A cable chain, 50 wide and 25 high, needs a bed along the inside of a machine's left wall. Two flat steel posts, 40 wide, stand there with their centrelines 624 apart and their inner faces in one plane. Take the front post's centreline, that plane and the chain's underside as datums.

Each post has an M5 thread on its centreline, 34 above the chain's underside. The chain's middle runs 35 from the plane. Its fixed end link has two 4.5 mm holes, 34 apart across the chain, 539 behind the front post. The chain and its cables weigh about 3 kg, and the free end is drawn back and forth at up to 2 m/s. An arm on the moving beam sweeps past 116 from the plane. One per machine, 300 a year, indoors.

The bed spans between two posts, so I bend it as a channel, which carries the chain without a support in the middle. It is 4 mm steel, laser-cut, bent and zinc plated, 664 long, so that it covers the full width of both posts.

The floor is 70 wide outside and leaves 62 between the walls, 6 mm either side of the chain and clear of the bends. The wall on the posts is 50 high. Its M5 button screws sit 34 above the floor, and their heads clear the 25 mm chain. The inner wall stands 20 above the floor and keeps the chain from wandering toward the moving arm, which passes 46 mm away.

The sheet is 4 mm because the end link's two M4 screws are tapped straight into the floor: that gives nearly six turns of thread and needs no nuts underneath.

The part in build123d (millimetres):

```python
"""Chain trough, drawn where it lies in the machine: the posts' inner faces are at x = -640, the front post's centreline at y = -354 and the chain's underside at z = 1275. x points away from the posts, y to the rear and z up."""

import math
from functools import cache
from build123d import *

UP = (0, 0, 1)
DOWN = (0, 0, -1)
LEFT = (-1, 0, 0)
RIGHT = (1, 0, 0)
CUT = Mode.SUBTRACT
SIDES = (-1, 1)
THREAD_PITCH = {2.5: 0.45, 3: 0.5, 4: 0.7, 5: 0.8, 6: 1, 8: 1.25, 30: 3.5}
CLEARANCE_D = {2.5: 2.9, 3: 3.4, 4: 4.5, 5: 5.5, 6: 6.6, 8: 9}
COUNTERBORE_D = {2.5: 5.5, 3: 6.5, 4: 8, 5: 10, 6: 11, 8: 15}
CAP = "ISO4762"
BUTTON = "ISO7380"
SUNK = "ISO10642"


def row(count, pitch, middle=0):
    return [middle + (k - (count - 1) / 2) * pitch for k in range(count)]


SHEET = 2
HALF = 650
MOUTH_LEFT, MOUTH_RIGHT = -465, 325  # opening for the hoods and feeders
MOUTH_X, MOUTH_HALF = (MOUTH_LEFT + MOUTH_RIGHT) / 2, (MOUTH_RIGHT - MOUTH_LEFT) / 2
POST_YS = (-354, 270)
POST_T = 8
POST_X = HALF - SHEET - POST_T
BAR_T = 4
BRACKET_Y = 594
HINGE_Y = 354
TRAY_Z = 130
PARTING = 634
DECK = 640
SHOULDER, RIDGE, STOCK = 950, 985, 4
FEET = [(s * 583, y) for s in SIDES for y in (-610, 565)]
Y_FRONT = -293
Y_BUFFER_L = 40
Y_RAIL_W = 23
Y_RAIL_X = 552
Y_RAIL_MID = 77
Y_RAIL_L = 940
Y_NUT_Y = -62
Y_NUT_FLANGE = 10
Y_FIXED_Y = Y_FRONT + Y_NUT_Y - Y_NUT_FLANGE - Y_BUFFER_L - 8
Y_MOTOR_Y = Y_FIXED_Y - 92
CHAIN_WALL = 1.5
CHAIN_LINK = 30
Y_CHAIN_X = -605
Y_CHAIN_Y = 170
TROUGH_Z = 1275
FRONT_RAIL_Y = -300
BOARD_W = 250
RAIL_GAP = BOARD_W + 1
RAIL_T = 12
STAND_X = 420
STAND_T = 20
SADDLE_T = 35
SADDLE_Y = FRONT_RAIL_Y + RAIL_GAP + RAIL_T
STAND_YS = (FRONT_RAIL_Y - RAIL_T, SADDLE_Y + SADDLE_T)  # inner faces
TABLE_Y = -175
BANK_YS = (-375, 249)
BANK_CHEEK_X = 365
CAMERA_AT = (130, 119)
CHANGER_AT = (-220, 104)
FRAME_EARTH = Pos(372, -500, DECK)


def across(axis, at):
    """The sketch plane square to an axis: (y, z) for x, (x, z) for y, (x, y) for z."""
    return {"x": Plane.YZ.offset(at), "y": Plane.XZ.offset(-at), "z": Plane.XY.offset(at)}[axis]


def outline(plane, corners):
    """A sketch through corners (u, v) or (u, v, radius)."""
    with BuildSketch(plane) as sketch:
        Polygon(*[c[:2] for c in corners], align=None)
        for c in corners:
            if c[2:] and c[2]:
                fillet(sketch.vertices().sort_by_distance((*c[:2], 0))[0], c[2])
    return sketch.sketch


def revolved(profile, places):
    """A profile of (radius, z), revolved about the z axis of each place."""
    body = Solid.revolve(outline(Plane.XZ, profile).face(), 360, Axis.Z)
    return [body.moved(place) for place in places]


def aimed(starts, way):
    return [Plane(start, z_dir=way).location for start in starts]


def stepped(*steps, hole=0):
    """A profile from (diameter, from z, to z) steps."""
    return [(hole / 2, steps[0][1]), *dict.fromkeys(p for d, z0, z1 in steps for p in ((d / 2, z0), (d / 2, z1))), (hole / 2, steps[-1][2])]


def within(places, inner):
    return [place * each for place in places for each in inner]


class Bolts:
    """A set of like screws: their heads bear at seats, their shanks point along way, and the tapped piece begins grip further on."""

    def __init__(self, m, length, grip, way, seats, kind=CAP):
        self.m, self.length, self.grip, self.kind = m, length, grip, kind
        self.places = aimed(seats, -Vector(way))

    def at(self, places):
        twin = Bolts(self.m, self.length, self.grip, UP, [], self.kind)
        twin.places = within(places, self.places)
        return twin

    def ends(self):
        """Where the tapped piece begins: the seats of nuts."""
        return [place * Pos(0, 0, -self.grip) for place in self.places]

    def threads(self, depth):
        """The tapped holes that a bought unit has for them."""
        ends = [[(place * Pos(0, 0, -z)).position for z in (self.grip, self.grip + depth)] for place in self.places]
        return [thread(False, self.m, THREAD_PITCH[self.m], *pair) for pair in ends]


def thread(male, d, pitch, start, end):
    return {"male": male, "d": d, "pitch": pitch, "from": list(start), "to": list(end)}


def clearance(*sets, sink=0):
    """Clearance holes, counterbored sink deep, or countersunk."""
    holes = []
    for b in sets:
        r = CLEARANCE_D[b.m] / 2
        if b.kind == SUNK:
            mouth = [(r, r - 1.125 * b.m), (1.125 * b.m, 0), (0, 0)]
        elif sink:
            head = COUNTERBORE_D[b.m] / 2
            mouth = [(r, 0), (head, 0), (head, sink), (0, sink)]
        else:
            mouth = [(r, 0), (0, 0)]
        holes += revolved([(0, -b.grip), (r, -b.grip), *mouth], b.places)
    add(holes, mode=CUT)


def tapped(*sets, through=0):
    """Tapped holes: right through so much, or blind with the core drill's run-on."""
    holes = []
    for b in sets:
        pitch = THREAD_PITCH[b.m]
        end = b.length + 2 * pitch
        steps = [(b.m, -b.grip - through, -b.grip)] if through else [(b.m - pitch, -end - 2 * pitch, -end), (b.m, -end, -b.grip)]
        holes += revolved(stepped(*steps), b.places)
    add(holes, mode=CUT)


def folded(t, inward, *faces):
    """Sheet metal, bent to a radius of t. Each face is given by its outside corners and hangs on an edge of an earlier one; inward is the first face's metal side."""
    faces = [[Vector(p) for p in face] for face in faces]
    normals, backs, folds = [Vector(inward).normalized()], [[0.0] * len(face) for face in faces], []

    def edge(face, k):
        turning = sum((p.cross(q) for p, q in zip(face, face[1:] + face[:1])), Vector()).normalized()
        along = (face[(k + 1) % len(face)] - face[k]).normalized()
        return face[k], along, turning.cross(along)

    def in_line(a, b):
        return a[1].cross(b[1]).length < 1e-6 and (b[0] - a[0]).cross(a[1]).length < 1e-4

    for c, child in enumerate(faces[1:], 1):
        p, i, j = next((p, i, j) for p in reversed(range(c)) for i in range(len(faces[p])) for j in range(len(child)) if in_line(edge(faces[p], i), edge(child, j)))
        out, on = -edge(faces[p], i)[2], edge(child, j)[2]
        angle, hinge = out.get_angle(on), out.cross(on).normalized()
        convex = on.dot(normals[p]) > 0
        normals.append(normals[p].rotate(Axis((0, 0, 0), hinge), angle))
        backs[p][i] = backs[c][j] = (2 * t if convex else t) * math.tan(math.radians(angle / 2))
        folds.append((p, i, c, j, angle, hinge, 2 * t if convex else -t))
    flats = []
    for face, back in zip(faces, backs):
        edges = [edge(face, k) for k in range(len(face))]
        flats.append([face[k] + edges[k - 1][1] * (back[k] / edges[k - 1][1].dot(edges[k][2])) + edges[k][1] * (back[k - 1] / edges[k][1].dot(edges[k - 1][2])) for k in range(len(face))])
    for flat, normal in zip(flats, normals):
        extrude(Face(Wire.make_polygon(flat)), amount=t, dir=normal)
    for p, i, c, j, angle, hinge, radius in folds:
        spans = [sorted((flat[n % len(flat)] - flats[p][i]).dot(hinge) for n in (k, k + 1)) for flat, k in ((flats[p], i), (flats[c], j))]
        a, b = (flats[p][i] + hinge * s for s in (max(s[0] for s in spans), min(s[1] for s in spans)))
        section = Face(Wire.make_polygon([a, b, b + normals[p] * t, a + normals[p] * t]))
        add(Solid.revolve(section, angle, Axis(a + normals[p] * radius, hinge)))


def lifted(axis, at, corners):
    """Corners (u, v) of a face square to an axis, as points in space."""
    return [across(axis, at).from_local_coords(c[:2]) for c in corners]


def strip(axis, start, end, path):
    """The faces of a sheet that follows a path of (u, v) and is wide along an axis."""
    return [[*lifted(axis, start, [a, b]), *lifted(axis, end, [b, a])] for a, b in zip(path, path[1:])]


def piece(entry):
    def mark(build):
        build = cache(build)
        build.title = build.__name__.removeprefix("make_").replace("_", " ").capitalize()
        build.entry = entry if "bought" in entry else {"folder": build.__name__.removeprefix("make_"), **entry}
        return build
    return mark


def made(material, finish, **more):
    return piece({"material": material, "finish": finish, **more})


ZINC_SHEET = ("steel DC01", "zinc steel")
TURNED = Rot(0, 0, 180)
Y_CHAIN = Pos(Y_CHAIN_X, Y_CHAIN_Y, TROUGH_Z) * Rot(0, 0, 90)
STANDS = [Pos(s * STAND_X, y) * turn for y, turn in zip(STAND_YS, (Pos(), TURNED)) for s in SIDES]
TABLE = Pos(0, TABLE_Y)
BANKS = [Pos(MOUTH_X, BANK_YS[0]), Pos(MOUTH_X, BANK_YS[1]) * TURNED]
BANK_CHEEKS = [Pos(s * BANK_CHEEK_X, 0) for s in SIDES]
BANK_PLUGS = [Pos(x, -595, DECK) for x in (-273, -7)]
CAMERA, CHANGER = Pos(*CAMERA_AT, DECK), Pos(*CHANGER_AT)
HOODS = [Pos(MOUTH_X, -HINGE_Y), Pos(MOUTH_X, HINGE_Y) * TURNED]
PILLAR_BRACKETS = within(HOODS, [Pos(s * (MOUTH_HALF + SHEET), HINGE_Y - BRACKET_Y) * Rot(0, 0, 90 + 90 * s) for s in SIDES])
OVER_FRAME = HALF - SHEET
CHAIN_BOLTS = Bolts(4, 6, CHAIN_WALL, DOWN, [(CHAIN_LINK / 2, y, CHAIN_WALL) for y in row(2, 34)], BUTTON)
TROUGH_BOLTS = Bolts(5, 10, BAR_T, LEFT, [(BAR_T - POST_X, y, TROUGH_Z + 34) for y in POST_YS], BUTTON)


def flipped(side, x0, x1):
    return sorted((side * x0, side * x1))


def pad_limits(place, width, depth):
    x, y, _ = place.position
    return x - width / 2, x + width / 2, y - depth / 2, y + depth / 2


DECK_PADS = [pad_limits(place, *size) for places, size in ((within(within(BANKS, BANK_CHEEKS), [Pos(0, -56)]), (80, 196)), (within(STANDS, [Pos(0, -STAND_T / 2)]), (118, 34)), ([TABLE], (304, 64)),
                                                           (BANK_PLUGS, (86, 34)), ([CAMERA], (178, 118)), (within([CHANGER], [Pos(s * 168, 32) for s in SIDES]), (44, 144)), ([FRAME_EARTH], (30, 30)),
                                                           (within(PILLAR_BRACKETS, [Pos(15, 0)]), (48, 38))) for place in places]
RIDGE_FRONT = Y_RAIL_MID - Y_RAIL_L / 2 - 4
FRAME_SEATS = [("+Z", (x0 - 2, x1 + 2, y0 - 2, y1 + 2, DECK, DECK + STOCK)) for x0, x1, y0, y1 in DECK_PADS]
FRAME_SEATS += [("-Z", (x - 50, x + 50, y - 52, y + 52, TRAY_Z - STOCK, TRAY_Z)) for x, y in FEET]
for s, way in zip(SIDES, ("-X", "+X")):
    FRAME_SEATS += [("+Z", (*flipped(s, Y_RAIL_X - Y_RAIL_W / 2, Y_RAIL_X + 24), RIDGE_FRONT - 11, 570, RIDGE, RIDGE + STOCK))]  # leaves a shoulder inside the rail
    FRAME_SEATS += [("+Z", (*flipped(s, 573, 638), Y_MOTOR_Y - 10, 570, SHOULDER, SHOULDER + STOCK)),
                    ("+Z", (*flipped(s, 515, 590), Y_MOTOR_Y - 8, RIDGE_FRONT - 2, SHOULDER, SHOULDER + STOCK)), (way, (*flipped(s, OVER_FRAME, OVER_FRAME + 5), -635, 635, 560, 640))]
    FRAME_SEATS += [(way, (*flipped(s, POST_X, POST_X + 8), y - 34, y + 34, PARTING, 935)) for y in POST_YS]


@made(*ZINC_SHEET)
def make_chain_trough():
    low = TROUGH_Z - BAR_T
    with BuildPart() as trough:
        folded(BAR_T, RIGHT, *strip("y", POST_YS[0] - 20, POST_YS[1] + 20, [(-POST_X, low + 50), (-POST_X, low), (-570, low), (-570, low + 24)]))
        clearance(TROUGH_BOLTS)
        tapped(CHAIN_BOLTS.at([Y_CHAIN]), through=BAR_T)
    return trough.part


result = make_chain_trough()
```
